Both cell contacts of the robot need a terminal on the outside of their plastic wall. One design serves both ends; we use two a year.

Datum: the contact's axis, and its metal shoulder, which is 3.0 across and stands 0.1 proud of the wall. A tube of 2.1 rises from the shoulder and is rolled over into a rim of 3.6 that clamps the terminal.

At the front, an insulated lead of 0.8 comes out of a 1.6 hole in the wall, 5.45 from the axis, and must be soldered on. Two LED wires of 0.5 end there too, side by side. At the rear there is only one lead. All soldering is done before the terminal meets the plastic. The current is 0.37 A, or 1.4 A stalled.

I cut it from 0.3 mm C260 brass, which bends without cracking, and tin it so the joints wet quickly.

A ring of 4.4 with a 2.2 hole drops over the tube. It is wider than the rolled rim, so the rim bears on metal all round, and metal shoulder and rim clamp it without plastic in between.

The tail is 2.6 wide, enough for two LED wires side by side. It starts 2.8 from the axis and is bent up by 25 degrees. Over the wall's hole it stands more than 1 mm clear, so the 0.8 lead can come out underneath. A 1.0 eye, 1.3 from the tip, lies almost over that hole and takes the lead's strands.

Beside the eye 1.6 × 0.3 mm of brass remains. At 1.4 A that is 2.9 A/mm², which is harmless. The tip's corners are rounded to 1.2.

CAD program (build123d, mm):

```python
"""Solder lug. The ring lies on z = 0, and the tail rises toward +x."""

from math import cos, radians, sin
from build123d import *

m2_clear = 2.2
lug_t, lug_d, lug_eye, lug_eye_back = 0.3, 4.4, 1, 1.3
lug_root, lug_tail, lug_tail_w, lug_tip_r, lug_bend, lug_bend_r = 2.8, 4, 2.6, 1.2, 25, 0.5
ON_BASE = (Align.CENTER, Align.CENTER, Align.MIN)


def block(xs, ys, zs, mode=Mode.SUBTRACT):
    """A square pocket, or a pad, between pairs of limits."""
    with Locations(tuple(sum(pair) / 2 for pair in (xs, ys, zs))):
        Box(*(abs(b - a) for a, b in (xs, ys, zs)), mode=mode)


def polar(r, angle):
    return r * cos(radians(angle)), r * sin(radians(angle))


def strip(plane, points, thickness, radius):
    """The section of a bent strip, from the corners of its middle line."""
    with BuildSketch(plane) as section:
        with BuildLine():
            FilletPolyline(points, radius=radius + thickness / 2)
        trace(line_width=thickness)
    return section.sketch


lug_line = [(-lug_d / 2, lug_t / 2), (lug_root, lug_t / 2), Vector(lug_root, lug_t / 2) + Vector(polar(lug_tail, lug_bend))]
lug_tail_at = Location((lug_root, 0, lug_t / 2), (0, -lug_bend, 0))  # x runs along the tail's middle plane

with BuildPart() as lug:
    extrude(strip(Plane.XZ, lug_line, lug_t, lug_bend_r), lug_tail_w / 2, both=True)
    fillet(lug.edges().filter_by(lambda e: abs(e.length - lug_t) < 0.01).group_by(Axis.X)[-1], lug_tip_r)
    block((-lug_d, 0), (-lug_d, lug_d), (0, lug_t))
    Cylinder(lug_d / 2, lug_t, align=ON_BASE)
    Hole(m2_clear / 2)
    with Locations(lug_tail_at * Pos(lug_tail - lug_eye_back, 0, 0)):
        Cylinder(lug_eye / 2, 2 * lug_t, mode=Mode.SUBTRACT)

result = lug.part
```
